A quadcopter's power board, at up to 25.2 V, floats 3 mm above a laminate plate full of steel. Design the barrier that lies on the plate. Datum: the board's centre, x sideways, y aft.

Flush in the plate are eight 6.3 mm nuts, at (±7.8, ±7.8) and (±20.5, ±20.5). The M3 screw tips in them may stand slightly proud. Four more nuts, 6.4 mm over their corners, stand on the plate at (±15.25, ±15.25).

The board's main area is 43 x 50 mm. Behind it a 10 mm capacitor lies along y from y 24, centred on x 0 and reaching below the plate's top. Its sleeved legs, 1.3 mm thick, rise at (±2.5, 21.5). An antenna lead has to pass between board and barrier. Damp gets in. We need 10,000 a year, placed by hand.

Thin film is enough, since nothing loads it. Polyester 0.25 mm thick shrugs off damp and leaves 2.75 mm under the board for components and the antenna lead. It is die-cut with adhesive on one face, so it can't drift.

The outline is 47 x 51 mm, which overlaps the board's main area by 2 mm at each side and 0.5 mm at each end. Holes of 6.8 mm drop over the standing nuts with 0.2 mm to spare all round. Over the flush nuts the holes are only 3.6 mm. A screw tip can pass, while a ring 1.35 mm wide still covers the steel. Only the outer four nuts show a sliver: they reach x ±23.65, 0.15 mm past the film's sides. It lies 2 mm outside the board's main area and 3 mm below it, which is ample at 25.2 V.

A notch 11 mm wide, cut in to y 19.5, keeps clear of the capacitor and its legs. I repeat it at the front, where nothing needs it, so the film fits either way round.

The model, in CadQuery:

```python
"""Insulator."""

import math
import cadquery as cq

SIDES = (1, -1)
DIAGONAL = math.sqrt(0.5)
ARM_SCREWS_R = (11, 29)
STACK = 30.5
STACK_HOLES = [(s * STACK / 2, t * STACK / 2) for s in SIDES for t in SIDES]
FILM_T = 0.25
INSULATOR_EDGE, INSULATOR_HOLE = [(23.5, 25.5, 3), (5.5, 25.5, 1.5), (5.5, 19.5, 1.5)], 6.8
SCREW_TIP_HOLE = 3.6  # a long arm screw's tip passes the film, and still stands 2 under the parts above it


def about_y(half):
    return half + [(-x, *rest) for x, *rest in reversed(half)]


def about_x(half):
    return half + [(x, -y, *rest) for x, y, *rest in reversed(half)]


ARM_SCREWS = [(s * r * DIAGONAL, t * r * DIAGONAL) for r in ARM_SCREWS_R for s in SIDES for t in SIDES]

corners = about_x(about_y(INSULATOR_EDGE))
film = cq.Workplane("XY").polyline([c[:2] for c in corners]).close().extrude(FILM_T)
for x, y, radius in corners:
    film = film.edges(cq.selectors.NearestToPointSelector((x, y, FILM_T / 2))).fillet(radius)

for places, d in ((STACK_HOLES, INSULATOR_HOLE), (ARM_SCREWS, SCREW_TIP_HOLE)):
    film = film.faces(">Z").workplane(origin=(0, 0, 0)).pushPoints(places).hole(d)

result = film
```
